The lower floor of a quadcopter's frame carries the front arms, batteries, legs and camera mount. Datum: body centre, x right, y aft, mm.

- Arm blocks on top: M4 (±67.5, −114), (±48.8, −136.2); 3 mm pins (±61.8, −111.4), (±45.3, −131).
- Uprights on top, screwed from below: M4 (±67.5, −66), (±67.5, 114), (±48.8, 136.2).
- Keel on top: M3, x 0, y −47, ±9.5, 80, 127.
- Leg carrier below: M3 (±62, ±9). Camera posts below: M3 (±42.5, −63 and −27).
- Battery bays: M3, x ±24 and ±54, y −61.2 and 111.2. Circuit board: M3 (±46, −106 and −70).
- Shell, screwed from below: M3 (±28, 128).
- Arms, bays and board are screwed from above; the underside is closed before the arms go on.
- Camera leads pass at (0, −61).
- Each front arm's block pulls on the floor in its plane: 383 N forward and 456 N outward.
- Room: 162 x 290, corners cut 28.
- 150 a year.

The floor works as the flange of a box, so its load lies in its own plane and a flat sheet will do. I cut it by laser from 2 mm 6061-T6. The outline, 160.8 x 288.8 mm with cut corners, leaves at least 0.6 mm all round.

Screws that end in this thin floor need captive threads. Their holes are therefore sized for clinch nuts and standoffs: 5.4 mm for M4 and 4.2 mm for M3. The others are clearance holes of 4.5 and 3.4 mm. The four pin holes are 3 mm and drilled in a jig with the nut holes, because they set the arms' angles.

Ten windows with 5 mm corners take out nearly a third of the sheet. Between the arm blocks two strips, 19 mm wide in all, take the 456 N with 12 MPa. A 9 mm hole passes the camera leads and takes a grommet.

The model, in CadQuery:

```python
"""Lower deck. x and y are the brief's; z counts up from the ground, so the sheet lies at 311 to 313."""

import math
import cadquery as cq

MOTOR_X, MOTOR_Y = 350, 370
ARM_ANGLE = 40  # from the cross axis
FRONT_Z = 329  # arm axis
ARM_LENGTH = 336  # root block's end to the rotor axis
CLEAR = {2: 2.4, 2.5: 2.9, 3: 3.4, 4: 4.5}
CLINCH_HOLE = {3: 4.2, 4: 5.4}
HALF_WIDTH, HALF_LENGTH, FACET = 84, 148, 30
DECK_IN = 3.6
DECK_T, BLOCK_H = 2, 32
LOWER_TOP = FRONT_Z - BLOCK_H / 2
FRONT_TRUSS_Y = (-104, -66)
KEEL_FOOT_Y, KEEL_BEAM_Y = (-47, 80, 127), (-9.5, 9.5)
TAIL_SCREWS = [(-28, 128), (28, 128)]
BLOCK_BOLTS = [(-45, 14.5), (-45, -14.5)]
ROOT_PINS = [(-51, 12.8), (-51, -12.8)]
ROOT_PIN_D = 3
BEAM_SCREWS = [(x, y) for x in (-62, 62) for y in (-9, 9)]
PACK_Y = 25
GUIDE_SCREWS = [(x, y) for x in (24, 54) for y in (-86.2, 86.2)]
POWER_BOARD_Y = -88
POWER_BOARD_HOLES = [(x, y) for x in (-46, 46) for y in (-18, 18)]
CABLE_HOLE = 9
PAN_Y = -45
MOUNT_SCREWS = [(x, y) for x in (-42.5, 42.5) for y in (-18, 18)]
GIMBAL_WAY = (0, -61)  # in the lower deck


def sin(degrees):
    return math.sin(math.radians(degrees))


def cos(degrees):
    return math.cos(math.radians(degrees))


def shifted(points, by):
    return [(x + by[0], y + by[1]) for x, y in points]


SIGNS = [(-1, -1), (1, -1), (-1, 1), (1, 1)]


def at_roots(points):
    """Points given along and across an arm from its root block's end, at all four arms."""
    return [
        (
            sx * (MOTOR_X + (x - ARM_LENGTH) * cos(ARM_ANGLE) + y * sin(ARM_ANGLE)),
            sy * (MOTOR_Y + (x - ARM_LENGTH) * sin(ARM_ANGLE) - y * cos(ARM_ANGLE)),
        )
        for sx, sy in SIGNS
        for x, y in points
    ]


ROOT_BOLTS = at_roots(BLOCK_BOLTS)
OUTER_BOLTS = ROOT_BOLTS[::2]
ROOT_PIN_HOLES = at_roots(ROOT_PINS)
TRUSS_FEET = [(x, FRONT_TRUSS_Y[1]) for x, _ in OUTER_BOLTS[:2]] + ROOT_BOLTS[4:]
KEEL_FEET, KEEL_BEAM = ([(0, y) for y in row] for row in (KEEL_FOOT_Y, KEEL_BEAM_Y))
GUIDE_HOLES = [(side * x, PACK_Y + side * y) for side in (-1, 1) for x, y in GUIDE_SCREWS]
MOUNT_POSTS = shifted(MOUNT_SCREWS, (0, PAN_Y))


def mirrored(half):
    """An outline from its +x half."""
    return half + [(-x, y) for x, y in half[::-1] if x]


def octagon(inset=0):
    w, l, c = HALF_WIDTH - inset, HALF_LENGTH - inset, FACET - inset * (2 - math.sqrt(2))
    return mirrored([(w - c, -l), (w, c - l), (w, l - c), (w - c, l)])


def window(x, y, r=5):
    """The cutter for a window, and for its twin if it lies to one side."""
    middle = (x[0] + x[1]) / 2, (y[0] + y[1]) / 2
    sides = (-1, 1) if x[0] > 0 else (1,)
    return (
        cq.Workplane("XY", origin=(0, 0, LOWER_TOP))
        .pushPoints([(side * middle[0], middle[1]) for side in sides])
        .rect(x[1] - x[0], y[1] - y[0])
        .extrude(-DECK_T)
        .edges("|Z")
        .fillet(r)
    )


deck = (
    cq.Workplane("XY", origin=(0, 0, LOWER_TOP))
    .polyline(octagon(DECK_IN))
    .close()
    .extrude(-DECK_T)
    .edges("|Z")
    .fillet(4)
)

for x, y in [((-30, 30), (-134, -114)), ((-38, 38), (-105, -71)), ((54, 74), (-100, -76)), ((10, 34), (-52, -18)), ((10, 62), (20, 58)), ((10, 62), (64, 102))]:
    deck = deck.cut(window(x, y))

for d, spots in [
    (CABLE_HOLE, [GIMBAL_WAY]),
    (CLINCH_HOLE[4], ROOT_BOLTS[:4]),
    (CLINCH_HOLE[3], TAIL_SCREWS + GUIDE_HOLES + shifted(POWER_BOARD_HOLES, (0, POWER_BOARD_Y))),
    (CLEAR[4], TRUSS_FEET),
    (CLEAR[3], KEEL_FEET + KEEL_BEAM + BEAM_SCREWS + MOUNT_POSTS),
    (ROOT_PIN_D, ROOT_PIN_HOLES[:4]),
]:
    deck = deck.pushPoints(spots).hole(d)

result = deck
```
